At the end of a magnifier lamp's arm, two of these parts, one on each side, join the arm's last two links to the block that carries the head. Take the head's swing axis as x = 0, with x toward the arm. The block is 22 mm wide and offers M4 threads at x = 29, 9.5 mm above and below the centreline. The links turn on 4.94 mm bolt shanks at x = 50, 18 mm above and below, and stay parallel; raised as far as they go, they lie 19.6° from the line through these two pivots; on each pivot an 11 mm brass face rubs on the inside, and on the outside a 15 mm disc spring, or on the other plate an M4 lock nut, presses with 350 N. A snap-on cover needs two places to grip on the centreline, at x = 29 and x = 42, for springy pegs 4.25 mm across, and leaves room from x = 18 to 64 and 28 mm up and down. A hard push on the head puts 10 N m on the pair. 40,000 a year, used indoors.

The job is to hold four holes in their places and give the pivots a flat face to rub on, so a flat blank does it. I choose 2 mm S355 steel, zinc plated, with holes and outline cut in one stroke.

Each plate takes 5 N m. The links can only push and pull along their length, and when they are raised as far as they go their lines are closest, 36 × sin 19.6° = 12.1 mm apart. That makes 414 N, or 70 MPa on the plate at the nuts, where the bolt's shank fills only 1.2 mm of the hole; the steel yields at 355 MPa. The pivot holes are reamed to 5 mm, because their play becomes play at the head. The edge stays 8 mm from each pivot's centre, so the 15 mm disc spring is supported all round.

The screws pass 4.3 mm holes. For the cover, the hole at x = 29 is round, 4.2 mm, and locates it. The one at x = 42 is a slot, 5.2 × 4.2 mm, pointing at the first, so that scatter in the moulded cover does not matter. The outline narrows toward the block, where only the screws need metal.

The model, in OpenSCAD:

```openscad
// Wrist plate.

$fn = 96;

OFFSET = 36;
PLATE_T = 2;
PIVOT_D = 5;
// the hole for a peg, and the length of a peg's slot
PIN_HOLE = 4.2;
PEG_SLOT = 5.2;
WRIST_X = 50;
WRIST_PEGS = [[29, 0], [42, 0]];
FORK_SCREWS = [[29, 9.5], [29, -9.5]];
WRIST_PLATE = [[23, -14, 3], [40, -26, 6], [60, -26, 8], [60, 26, 8], [40, 26, 6], [23, 14, 3]];
M4_HOLE = 4.3;

function xy(corner) = [corner[0], corner[1]];
function unit(v) = v / norm(v);

// The outline of a convex plate from anticlockwise corners (x, y, radius).
module rounded(corners) {
    n = len(corners);
    hull()
        for (i = [0 : n - 1]) {
            corner = xy(corners[i]);
            radius = corners[i][2];
            to_last = unit(xy(corners[(i + n - 1) % n]) - corner);
            to_next = unit(xy(corners[(i + 1) % n]) - corner);
            // The centre lies on the bisector, one radius from both sides.
            translate(corner + (to_last + to_next) * radius / abs(cross(to_last, to_next)))
                circle(r = radius);
        }
}

// A slot along x, by its overall length and its width.
module slot(length, width) {
    hull()
        for (side = [-1, 1])
            translate([side * (length - width) / 2, 0])
                circle(d = width);
}

WRIST_PIVOTS = [[WRIST_X, OFFSET / 2], [WRIST_X, -OFFSET / 2]];

// A hole for the cover's first peg places it; slots for the others take up the scatter of the moulding.
linear_extrude(height = PLATE_T)
    difference() {
        rounded(WRIST_PLATE);
        translate(WRIST_PEGS[0])
            circle(d = PIN_HOLE);
        for (i = [1 : len(WRIST_PEGS) - 1])
            translate(WRIST_PEGS[i])
                slot(PEG_SLOT, PIN_HOLE);
        for (p = WRIST_PIVOTS)
            translate(p)
                circle(d = PIVOT_D);
        for (p = FORK_SCREWS)
            translate(p)
                circle(d = M4_HOLE);
    }
```
